Six or seven links of a small robot's track must lie flat on the glass between two toothed wheels. This part backs them, under 50 N, at up to 6.8 m/min, damp and unlubricated. We need 100,000 a year.

Datum: x from the track's middle, y from the sprocket's axis, z from the motor's axis.
- Wheel axes at y 0 and 56, z 6.5. Drums have 9.2 mm radius; teeth are 6.2 mm wide and reach 14 mm.
- Link barrels, 1.9 mm radius and 11 mm wide, run with their pins 12.94 mm above the wheel axes. The links are PA6-GF30. Outside the barrels, lugs stand 11.4 mm apart. Returning barrels reach up to z -4.5.
- It slides along -x onto a bridge centred on y 28: 25 mm long, z -2.5 to 14.6 at x -13, corners 2.6 mm, narrowing 0.5° a side toward +x.
- Stops stand at x ±5.6, just above the bridge.

The barrels' undersides run at z 17.54, so that is the height of my running face. Two rails carry them, with a gap of 7.4 mm at the top for the 6.2 mm teeth. Each is 1.8 mm wide there. At 11 mm overall they leave 0.2 mm to the lugs on either side, so the same piece guides the track.

The rails reach from y 1 to 55, over the drums, which they clear by 0.4 mm. The last 3 mm slope down at 10° and the last 7 mm narrow by up to 0.7 mm a side, so that arriving links find their way on.

A deck about 1.8 mm thick joins the rails and lies on the bridge. Hooks reach round the bridge's lower corners, so the rail can't lift and needs no screw. The window tapers with the bridge.

Acetal runs dry against the links with little friction and moulds in one shot, with a slide on each side. The links' glass fibres can scour it, though, so wear of the running face is still to be tested, damp and under 50 N.

The model, in build123d:

```python
"""Slide rail. Two rails reach from wheel to wheel, beside the teeth. They carry the barrels at the wheels' height and guide the track between its lugs."""

from math import acos, cos, degrees, radians, sin, tan
from build123d import *

DRAFT = 1
MOULDED_PLAY = 0.2
PITCH = 8
SPROCKET_TEETH = 10
RUN_LINKS = 7
TOOTH_ANGLE = 360 / SPROCKET_TEETH
PITCH_R = PITCH / 2 / sin(radians(TOOTH_ANGLE / 2))
IDLER_Y = RUN_LINKS * PITCH
AXLE_Z = 6.5
LINK_W = 16
LUG_W = 2.3
BARREL_R = 1.9
BARREL_W = LINK_W - 2 * LUG_W - 2 * MOULDED_PLAY
DRUM_R = 9.2
FRAME_FRONT = -13
BRIDGE_Y, BRIDGE_W, BRIDGE_TOP, BRIDGE_BOTTOM = IDLER_Y / 2, 25, 14.6, -2.5
BRIDGE_Z, BRIDGE_R = (BRIDGE_TOP + BRIDGE_BOTTOM) / 2, 2.6
RAIL_TOP = AXLE_Z + PITCH_R - BARREL_R
RAIL_W, RAIL_T, RAIL_FROM, RAIL_CLEAR_R = BARREL_W, 1.8, 1, DRUM_R + 0.4
RAMP_L, RAMP_ANGLE, FLARE_L, FLARE = 3, 10, 7, 0.7
HOOK_Z, HOOK_GAP = BRIDGE_BOTTOM - 0.7, 22
SIDE_IN = 11.5


def polar(r, angle):
    return r * cos(radians(angle)), r * sin(radians(angle))


def across(x):
    """Sketch plane square to the axles: its x is the product's y, its y points up."""
    return Plane.YZ.offset(x)


OUTPUT = (0, AXLE_Z)
FOOT = (Align.CENTER, Align.CENTER, Align.MIN)


def extrude_drafted(part, amount, angle, mode=Mode.ADD):
    """Extrudes the part's last sketch with draft: it narrows by a positive angle, and widens by a negative one."""
    prisms = []
    for face, plane in zip(part.pending_faces, part.pending_face_planes):
        way = plane.z_dir * amount
        prism = Solid.extrude(face, way)
        sides = [side for side in prism.faces() if abs(side.normal_at().dot(plane.z_dir)) < 0.5]
        prisms.append(prism.draft(sides, Plane(plane.origin, z_dir=way), angle))
    part.pending_faces, part.pending_face_planes = [], []
    add(prisms, mode=mode)


def bridge_window():
    """The bridge, with play at its flanks and underneath."""
    with BuildPart() as window:
        with BuildSketch(across(FRAME_FRONT)):
            with Locations((BRIDGE_Y, BRIDGE_Z - MOULDED_PLAY / 2)):
                RectangleRounded(BRIDGE_W + MOULDED_PLAY, BRIDGE_TOP - BRIDGE_BOTTOM + MOULDED_PLAY, BRIDGE_R)
        extrude_drafted(window, SIDE_IN - FRAME_FRONT, DRAFT / 2)
    return window.part


tip = RAIL_TOP - RAMP_L * tan(radians(RAMP_ANGLE))
under_tip = Vector(OUTPUT) + polar(RAIL_CLEAR_R, degrees(acos(RAIL_FROM / RAIL_CLEAR_R)))
flank, hook_end = BRIDGE_Y - BRIDGE_W / 2, BRIDGE_Y - HOOK_GAP / 2
with BuildPart() as rail:
    with BuildSketch(across(-RAIL_W / 2)):
        with BuildLine():
            Polyline((BRIDGE_Y, RAIL_TOP), (RAIL_FROM + RAMP_L, RAIL_TOP), (RAIL_FROM, tip), under_tip)
            RadiusArc(under_tip, (RAIL_CLEAR_R, AXLE_Z), RAIL_CLEAR_R)
            Polyline((RAIL_CLEAR_R, AXLE_Z), (RAIL_CLEAR_R, HOOK_Z + 1.5), (flank, HOOK_Z), (hook_end, HOOK_Z), (hook_end, AXLE_Z), (BRIDGE_Y, AXLE_Z))
            mirror(about=Plane.YZ.offset(BRIDGE_Y))
        make_face()
    extrude(amount=RAIL_W)
    # Both ends narrow, to lead the lugs in
    with BuildSketch():
        with Locations((0, BRIDGE_Y)), PolarLocations(0, 2):
            end = BRIDGE_Y - RAIL_FROM
            for side in (-1, 1):
                Polygon((side * RAIL_W / 2, end - FLARE_L), (side * (RAIL_W / 2 - FLARE), end), (side * RAIL_W / 2, end), align=None)
    extrude(amount=RAIL_TOP, both=True, mode=Mode.SUBTRACT)
    # Room for the teeth; a deck on the bridge joins the two rails
    inside = RAIL_W / 2 - RAIL_T
    lean = (RAIL_TOP - HOOK_Z) * tan(radians(DRAFT / 2))
    with BuildSketch(Plane.XZ):
        Polygon((lean - inside, HOOK_Z), (inside - lean, HOOK_Z), (inside, RAIL_TOP), (-inside, RAIL_TOP), align=None)
    extrude(amount=-IDLER_Y, mode=Mode.SUBTRACT)
    with Locations((0, BRIDGE_Y, BRIDGE_TOP - 0.5)):
        Box(RAIL_W - RAIL_T, BRIDGE_W - 2 * BRIDGE_R, RAIL_T + 0.4, align=FOOT)
    # It slides onto the bridge, lies on its top and hooks round its lower corners
    add(bridge_window(), mode=Mode.SUBTRACT)

result = rail.part
```
